This is the long side bar that carries a measuring table's glass. Heights are from the post tops it stands on, widths outward from the line 544 mm off the table's centre.

The glass is 1768 mm long, 19 mm thick and weighs 96 kg. Its edge is at 26 mm and its underside at 80 mm, with a 20 x 2 mm rubber strip below. Outside it a bellows slides along the bar, its underside at 64 mm and its edge at 33 mm. The bellows ends 955 mm from mid-length.

Posts with M8 threads stand at 13.5 mm: two 874 mm from mid-length, and one 662 mm towards the rear. A moving leg passes at 51 mm, a moving plate 6 mm below the post tops, and a lamp at -9 mm.

Each bar takes half the glass and the whole of a 50 kg part, which may stand close beside it. We need 80 a year, left and right.

The bar is a beam with two steps, squeezed between a lamp and a leg. I mill it from 6061-T6 flat bar, 45 mm wide, 90 mm high and 1880 mm long. Seat and ledge are cut in one set-up, so they stay parallel, and the bar is anodised.

The seat is 27 mm wide at 78 mm, which puts the glass on its strip at 80. A 4 mm lip keeps the pane in place with 1 mm of play. Outside it, a 14 mm ledge at 64 mm carries the bellows' edge.

The long span is 1536 mm. With half the glass and its own weight the bar bears about 0.35 N/mm, and a part at mid-span adds 490 N. Its second moment is 1.67 million mm⁴. Reckoned as hinged at both ends, it sags 0.55 mm, at 9 MPa.

M8 screws go down through the seat, with their heads in counterbores 12 mm deep under the glass. I drill the 662 mm hole at both ends, so one part serves left and right.

The model, in build123d:

```python
"""Glass bearer."""

from dataclasses import dataclass
from functools import cache
from build123d import *

TABLE = 880
LEDGE_END = 940
GLASS_W = 1140
GLASS_T = 19
STRIP_T = 2
FRAME_LOW, FRAME_SEAT, FRAME_LIP, FRAME_LEDGE, FRAME_TOP = 781, 27, 4, 14, 871
FRAME_X = GLASS_W / 2 + 1 - FRAME_SEAT
FRAME_POST_Y = 874
FRAME_POST_X = 400
MID_POST_Y = 662
SEAT_Z = TABLE - GLASS_T - STRIP_T
Y_BELLOWS_LOW = 845
CLEAR = {2: 2.4, 3: 3.4, 4: 4.5, 5: 5.5, 6: 6.6, 8: 9, 10: 11, 12: 13.5}
SINK = {3: 6.5, 4: 8, 5: 10, 6: 11, 8: 15, 10: 18, 12: 20}
UP = (0, 0, 1)
RIGHT = (1, 0, 0)
BACK = (0, 1, 0)
ON = (Align.CENTER, Align.CENTER, Align.MIN)
UNDER = (Align.CENTER, Align.CENTER, Align.MAX)
SIDES = (1, -1)
HALF_TURN = Rot(0, 0, 180)


def facing(way, *points):
    """Places at these points, with their Z pointing that way."""
    return [Location(Plane(p, RIGHT if way[0] == 0 else BACK, way)) for p in points]


def both_sides(place):
    return [place, HALF_TURN * place]


def grid(dx, dy, z=0, way=UP):
    return facing(way, *[(a * dx / 2, b * dy / 2, z) for a in SIDES for b in SIDES])


BEARERS = both_sides(Location((FRAME_X, 0, FRAME_LOW), (0, 0, -90)))
FRAME_POSTS = grid(2 * FRAME_X + FRAME_SEAT, 2 * FRAME_POST_Y, FRAME_LOW) + grid(2 * FRAME_POST_X, 2 * FRAME_POST_Y, FRAME_LOW)
FRAME_POSTS += [Pos(s * (FRAME_X + FRAME_SEAT / 2), MID_POST_Y, FRAME_LOW) for s in SIDES]


@dataclass
class Screws:
    """A set of like screws. Each seat is where a head bears, with Z toward the head; grip is the thickness clamped."""
    size: int
    length: float
    grip: float
    seats: list
    head: str = "Cap screw"

    @property
    def name(self):
        """Set screws, and the short screws that hold sheet and plastic, come with a patch of thread lock."""
        locked = self.head in ("Button screw", "Set screw") or (self.size, self.length) in ((4, 10), (5, 12))
        return f"{self.head} M{self.size}x{self.length}" + (", thread lock" if locked else "")

    def near(self, test):
        """Those whose seat passes the test."""
        return Screws(self.size, self.length, self.grip, [s for s in self.seats if test(s.position)], self.head)


FRAME_SCREWS = Screws(8, 80, 66, [p * Pos(0, 0, 66) for p in FRAME_POSTS])


def seen_from(place, seats):
    return [place.inverse() * s for s in seats]


def clearance(screws, place, sink=0, d=None):
    """Clearance holes for the screws in the piece at that place, counterbored over the heads if sink is given."""
    with Locations(*seen_from(place, screws.seats)):
        Cylinder((d or CLEAR[screws.size]) / 2, screws.grip, align=UNDER, mode=Mode.SUBTRACT)
        if sink:
            Cylinder(SINK[screws.size] / 2, sink, align=ON, mode=Mode.SUBTRACT)


def block(xs, ys, zs, mode=Mode.ADD):
    """A box between these faces."""
    with Locations((sum(xs) / 2, sum(ys) / 2, sum(zs) / 2)):
        Box(*(abs(b - a) for a, b in (xs, ys, zs)), mode=mode)


def glass_bar(length, places):
    """The glass lies on the seat, inside the lip; a bellows slides on the ledge outside it."""
    lip, width = FRAME_SEAT + FRAME_LIP, FRAME_SEAT + FRAME_LIP + FRAME_LEDGE
    with BuildPart() as bar:
        block((-length / 2, length / 2), (0, width), (0, FRAME_TOP - FRAME_LOW))
        block((-length, length), (0, FRAME_SEAT), (SEAT_Z - FRAME_LOW, TABLE), Mode.SUBTRACT)
        block((-length, length), (lip, width), (Y_BELLOWS_LOW - FRAME_LOW, TABLE), Mode.SUBTRACT)
        for place in places:
            clearance(FRAME_SCREWS, place, SEAT_Z - FRAME_LOW - FRAME_SCREWS.grip)
    return bar.part


@cache
def make_glass_bearer():
    """It is drilled for the third post at both ends, and so fits either side."""
    return glass_bar(2 * LEDGE_END, BEARERS)


result = make_glass_bearer()
```
